About 4 kg of switchgear is to be mounted on this part at the bench and lowered with it into a printer's electronics box, 1040 mm long, through a lid opening 203 mm wide; 40 are needed a year. Measured from the box's middle, x along and y across, it rests on six M4 standoffs at x = -300, 212 and 475, y = ±58 mm, and leaves the last 200 mm at the left end free for cables. It carries a 35 mm top-hat rail on the centre line from x = -305 to 200 with devices up to 125 mm across, 25 mm wiring ducts on both sides of them, from -188 to 150 in front and -275 to 450 behind, a clip for the mains cord at the front left, and a 210 x 100 mm circuit board centred at x = 345 on six M3 standoffs, 100 mm apart along it and 90 mm across. A 120 mm fan, snapped into the box's right end from outside after the plate is in, reaches to x = 462, 14 mm above the plate.

Gear that is fitted outside the box needs a carrier that passes the lid. Devices of 125 mm and two 25 mm ducts take up 175 mm, and the opening is 203 mm, so the plate is 196 mm wide: about 10 mm stays between devices and ducts, and 3.5 mm on each side on the way in. It is 795 mm long and ends 210 mm short of the box's left end.

It is flat 5052 sheet, 3 mm thick, laser-cut with its plain holes. Eight M4 threads for rail, ducts and cord clip are tapped straight into it; 3 mm gives them four turns, enough for such light fixings, and no loose nuts are needed underneath. Six 4.2 mm holes take pressed-in standoffs for the board.

The six 4.5 mm mounting holes lie beside the narrow devices at the rail's left end and at both ends of the board, so their screws can be reached with all the gear in place. The two at x = 475 lie under the box's fan: they are driven before it is snapped in, and it comes out first when the plate is to be removed.

CAD program (FreeCAD, mm):

```python
"""Gear plate."""

import FreeCAD as App
import Part
from FreeCAD import Vector

SIDES = (-1, 1)  # left, right
CLEAR = {3: 3.4, 4: 4.5, 5: 5.5, 6: 6.6, 8: 9}
CLINCH_STANDOFF = {3: 4.2, 4: 7.1}
GEAR_X = (-310, 485)
GEAR_W = 196
GEAR_T = 3
GEAR_HOLES = [(x, 58 * s) for x in (-300, 212, 475) for s in SIDES]
DIN_SCREWS = [(x, 0) for x in (-280, -50, 185)]
DUCT_W = 25
DUCT_Y, DUCT_X = (GEAR_W - DUCT_W) / 2, {-1: (-188, 150), 1: (-275, 450)}  # in front for mains, behind for low voltage
DUCT_SCREWS = [(x - 25 * k, s * DUCT_Y) for s in SIDES for x, k in zip(DUCT_X[s], SIDES)]
CORD_CLIP_AT = (-295, -DUCT_Y)
CORD_CLIP_HOLE = 12
CONTROLLER_AT = 345
CONTROLLER_HOLES = [(x, 45 * s) for x in (-100, 0, 100) for s in SIDES]


def drills(points, d):
    return [Part.makeCylinder(d / 2, GEAR_T, Vector(x, y, -GEAR_T)) for x, y in points]


GEAR_TAPS = [*DIN_SCREWS, *DUCT_SCREWS, (CORD_CLIP_AT[0], CORD_CLIP_AT[1] + CORD_CLIP_HOLE)]

plate = Part.makeBox(GEAR_X[1] - GEAR_X[0], GEAR_W, GEAR_T, Vector(GEAR_X[0], -GEAR_W / 2, -GEAR_T))
plate = plate.makeFillet(5, [e for e in plate.Edges if abs(e.Length - GEAR_T) < 1e-6])
plate = plate.cut(
    drills(GEAR_HOLES, CLEAR[4])
    + drills(GEAR_TAPS, 4)
    + drills([(CONTROLLER_AT + x, y) for x, y in CONTROLLER_HOLES], CLINCH_STANDOFF[3])
)

result = plate
Part.show(result)
```
